Two fixed leaves carry the 0.7 kg door of an earthed steel enclosure indoors, which makes 40,000 a year. Each holds a vertical 3.1 mm knurled pin against turning, with the pin's axis 4.9 mm outside the box's left wall and its end 15.3 mm below the leaf's top face, on which the door's own knuckle rests and turns. A leaf may have to take the door's whole weight of 7 N together with 5 N sideways, and it must pass earth from pin to box; there is room for 21 mm behind the axis, where a conduit knockout begins, and for 20 mm below the top face.

This leaf has to grip a pin, stand it off the wall and conduct. One strip of soft steel does all three: it is stamped, curled into a knuckle and then cranked. It welds to the steel box.

The knuckle's bore is 3.04 mm, 0.06 mm under the pin, so the knurl bites and the door turns on the pin instead of turning the pin in the leaf. That bite also carries the earth, so the knuckle is kept free of powder coat.

I chose 1.52 mm sheet because the bore's radius is also 1.52 mm. A curl of one thickness is as tight as I want to go, and thicker sheet would exceed it.

The leaf is 16.5 mm high, which covers the pin's 15.3 mm and stays inside the 20 mm available. Its flat reaches 18 mm behind the axis, 3 mm short of the limit, and gives the spot welds an area of about 15 × 16 mm behind the knuckle. The loads of 7 N and 5 N are small for that.

The part in CadQuery (millimetres):

```python
"""Hinge leaf. The origin is on the pin's axis at the leaf's underside, 16.5 mm below its top face; x points to the box, y to the back."""

import cadquery as cq

R = 1.2  # inner bend radius
DOOR_T = 1.52  # door and hinge leaves are 16 gauge
HINGE_OFF = 4.9
KNUCKLE_L, CURL = 16.5, 270
PIN_D = 3.1
LEAF_L = 18
LEAF_BORE = PIN_D - 0.06

INNER = LEAF_BORE / 2
OUTER = INNER + DOOR_T

# Strip that is bent towards the knuckle
leaf = (
    cq.Workplane("XY")
    .moveTo(HINGE_OFF, LEAF_L)
    .lineTo(HINGE_OFF, R - INNER)
    .tangentArcPoint((HINGE_OFF - DOOR_T - R, -OUTER), relative=False)
    .lineTo(0, -OUTER)
    .lineTo(0, -INNER)
    .lineTo(HINGE_OFF - DOOR_T - R, -INNER)
    .tangentArcPoint((HINGE_OFF - DOOR_T, R - INNER), relative=False)
    .lineTo(HINGE_OFF - DOOR_T, LEAF_L)
    .close()
    .extrude(KNUCKLE_L)
)

# Hinge knuckle that is curled clockwise from the end of the strip
knuckle = (
    cq.Workplane("YZ")
    .moveTo(-OUTER, 0)
    .lineTo(-INNER, 0)
    .lineTo(-INNER, KNUCKLE_L)
    .lineTo(-OUTER, KNUCKLE_L)
    .close()
    .revolve(CURL, (0, 0, 0), (0, -1, 0))
)

result = leaf.union(knuckle)
```
